- Closes the underside of a round drive housing and guides the supply plug into its socket.
- Datum: the housing's axis, and its lower edge as z = 0, up being inward.
- The housing's bore is 108 mm at the edge and narrows by 1° a side.
- Four bosses hang inside at radius 46 mm, at 0, 90, 180 and 270°. They are 6.4 mm across, end at z = 43.5 mm and take 2.9 mm screws.
- A USB-C socket on the axis, 8.94 × 3.16 mm, faces down with its mouth at z = 13.3 mm. It is soldered to a board and must not take side loads.
- The plug's body is 12.35 × 6.5 mm; people tug the lead sideways.
- About 2 W of heat inside needs some air.
- The plate may not stand out below z = 0.
- 30,000 a year.

The bosses end 43.5 mm up, so either the screws or the plate must bridge that distance. Long screws would cost more and bend, so the plate grows four hollow towers and 9.5 mm screws sit near their tops. It is an injection moulding in ABS. The towers are 10.4 mm across at the foot and taper by 0.6°; a cup 1.2 mm deep on each slips over its boss and centres the plate.

The disc is 2 mm thick and 107.6 mm across, 0.2 mm a side inside the bore. A flat of 0.4 mm on its rim makes room for the gate's stub.

In the middle stands a sleeve, 13.4 × 7.4 mm inside at its top, which is about half a millimetre a side round the plug. Its roof has a 9.4 × 3.6 mm hole for the socket's nose. Sleeve and roof only limit how far a sideways tug can bend the socket. The plug has less than 0.1 mm of play a side in the socket but about 0.5 mm in the sleeve, and the nose has 0.2 mm in the roof, so the solder takes the tug first. That misses the need: the lead must be held before it reaches the plug, in a channel in the base under the housing, with nibs that pinch it. Six slots, 1.6 × 18 mm, let air in.

CAD program (build123d, mm):

```python
"""Base plate."""

from math import cos, radians, sin, tan
from build123d import *

def polar(radius, angle):
    return radius * cos(radians(angle)), radius * sin(radians(angle))


WALL = 2.0
DRAFT = 1.0
FINE_DRAFT = 0.6  # ribs, bosses and bores
LARGE, SMALL = 2.9, 2.2  # thread-forming screws for housings and for boards
CLEAR = {LARGE: 3.2, SMALL: 2.5}
BOSS = {LARGE: 6.4, SMALL: 4.8}
TOWER_D, TOWER_BORE, TOWER_CUP = 10.4, 6.7, 1.2  # hollow screw towers whose cups centre on the bosses
DRUM_R = 56
BOSS_Z = 43.5
BASE_SCREWS = [polar(46, a) for a in (0, 90, 180, 270)]
DRIVE_BOARD_Z = 21.5
BOARD_T = 1.2
GATE_FLAT = 0.4  # on a rim that sits in a recess, it makes room for the gate's stub
VENTS = (-30, -26, -22, 22, 26, 30)
USB_H, USB_PLUG = 7, (13.4, 7.4)  # USB-C: room for a 12.35 x 6.5 plug body
USB_MOUTH_Z = DRIVE_BOARD_Z - BOARD_T - USB_H  # the socket's mouth, above the plate's outer face


def slope(length, angle=DRAFT):
    return abs(length) * tan(radians(angle))


def peg(d, z0, z1, at=((0, 0),), draft=FINE_DRAFT, mode=Mode.ADD):
    """Round features, d across at z0, that narrow by their draft toward z1."""
    radii = (d / 2, d / 2 - tan(radians(draft)) * abs(z1 - z0))
    with Locations(*[(x, y, (z0 + z1) / 2) for x, y in at]):
        if draft:
            Cone(*radii[::1 if z1 > z0 else -1], abs(z1 - z0), mode=mode)
        else:
            Cylinder(d / 2, abs(z1 - z0), mode=mode)


def hole(d, z0, z1, at=((0, 0),), draft=0, lead=0):
    """Holes from a mouth at z0 to z1, with a lead-in chamfer."""
    peg(d, z0, z1, at, draft, Mode.SUBTRACT)
    if lead:
        peg(d + 2 * lead, z0, z0 + (lead + 0.1) * (1 if z1 > z0 else -1), at, 45, Mode.SUBTRACT)


def towers(z0, z1, at, screw=LARGE):
    """Hollow towers from a plate's outer face z0 to the end of the mating boss at z1; the screw sits inside."""
    peg(TOWER_D, z0, z1 + TOWER_CUP, at)
    peg(TOWER_BORE, z1 - WALL, z0, at, -FINE_DRAFT, Mode.SUBTRACT)
    hole(BOSS[screw] + 0.2, z1 + TOWER_CUP, z1, at, lead=0.4)
    hole(CLEAR[screw], z1, z1 - WALL, at)


def outline(corners):
    """A flat outline through corners (x, y) or (x, y, radius)."""
    area = sum(a[0] * b[1] - a[1] * b[0] for a, b in zip(corners, (*corners[1:], corners[0])))
    with BuildSketch() as flat:
        Polygon(*[c[:2] for c in corners[::1 if area > 0 else -1]], align=None)
        for x, y, radius in (c for c in corners if len(c) > 2):
            fillet(flat.vertices().sort_by_distance((x, y, 0))[0], radius)
    return flat.sketch


def oblong(width, height, radius=0, at=(0, 0)):
    return outline([(at[0] + x * width / 2, at[1] + y * height / 2, radius)[:3 if radius else 2] for x, y in ((-1, -1), (1, -1), (1, 1), (-1, 1))])


def prism(flat, z0, z1, draft=0, mode=Mode.ADD, plane=Plane.XY):
    """Extrudes a flat outline from z0 to z1; it narrows by its draft on the way."""
    extrude(plane.offset(z0) * flat, abs(z1 - z0), dir=plane.z_dir * (1 if z1 > z0 else -1), taper=draft, mode=mode)


rim = DRUM_R - WALL - 0.2
with BuildPart() as plate:
    peg(2 * rim, 0, WALL, draft=DRAFT)
    prism(oblong(2 * GATE_FLAT, rim, at=(rim, 0)), 0, WALL, mode=Mode.SUBTRACT)
    towers(0, BOSS_Z, BASE_SCREWS)
    # A sleeve round the lead's plug and a roof round the socket's nose limit how far a sideways tug can bend the socket
    roof, lean = USB_MOUTH_Z + 0.3, 2 * slope(USB_MOUTH_Z, FINE_DRAFT)
    prism(oblong(USB_PLUG[0] + lean + 3.2, USB_PLUG[1] + lean + 3.2, 3), 0, roof + 1.6, FINE_DRAFT)
    prism(oblong(USB_PLUG[0] + lean, USB_PLUG[1] + lean, 1.5), 0, roof, FINE_DRAFT, Mode.SUBTRACT)
    prism(oblong(9.4, 3.6, 1.6), roof, roof + 1.6, mode=Mode.SUBTRACT)
    prism(oblong(10.6, 4.8, 2.2), roof + 1.6, roof + 0.9, 45, Mode.SUBTRACT)
    for x in VENTS:  # air inlets
        prism(oblong(1.6, 18, 0.7, (x, 0)), 0, WALL, mode=Mode.SUBTRACT)

result = plate.part
```
